- The pivot on which a reel's ratchet pawl swings, about 10° at every tooth.
- Datum: the face of the frame's pad. The pad has a round seat, 5.5 mm across and 0.8 mm deep, with an M2.5 thread in its centre.
- The pawl is stainless, 2.8 mm thick, with a 5.5 mm bore. It lies on the pad and must stay free when the pivot is tight.
- A running fish pushes the pawl sideways against the pivot. If one pawl takes it all, halfway up a tooth, that is 154 N.
- The spool turns 5 mm above the pad, and nothing may touch it.
- Salt water; greased at assembly.
- Two in each reel, 800 a year.

With 154 N sideways, an M2.5 screw alone is a poor pivot. The bushing's foot therefore stands 0.8 mm deep in the frame's seat, which takes the thrust, and the screw only clamps.

It is turned from phosphor bronze, which runs well against the stainless pawl. The 5.45 mm body gives 0.05 mm of play, and the pressure is 154 / (5.45 × 2.8) = 10 MPa.

The body is 4.8 mm long overall, so the top is 4 mm above the pad, 1 mm below the spool. An 8 mm head, 0.9 mm thick, keeps the pawl down. Between head and pad there is 3.1 mm for a 2.8 mm pawl, and because the foot bottoms in its seat, tightening cannot pinch it. The screw's head is countersunk flush, with 0.8 mm of bronze left round the cone where the head meets the body.

CAD program (CadQuery, mm):

```python
"""Pawl bushing. Its foot stands in a seat in the frame, which takes the pawl's thrust off the screw.

z = 0 is the top of the head, and z runs toward the frame: the pad's face is at z = 4, the foot's end at z = 4.8.
"""

import cadquery as cq

PAWL_T = 2.8
PAWL_BORE = 5.5
BUSH_HEAD_D = 8
BUSH_SEAT = 0.8
PAWL_PLAY = 0.3
BLOCK_T = 4
CLEAR = {2.5: 2.9, 3: 3.4}
HEAD = 2.24
BUSH_D, BUSH_L, BUSH_HEAD_T = PAWL_BORE - 0.05, BLOCK_T + BUSH_SEAT, BLOCK_T - PAWL_T - PAWL_PLAY

bushing = (
    cq.Workplane("XY")
    .circle(BUSH_HEAD_D / 2)
    .extrude(BUSH_HEAD_T)
    .union(cq.Workplane("XY").circle(BUSH_D / 2).extrude(BUSH_L))
    .faces("<Z")
    .workplane()
    .cskHole(CLEAR[2.5], 2.5 * HEAD, 90)
)

result = bushing
```
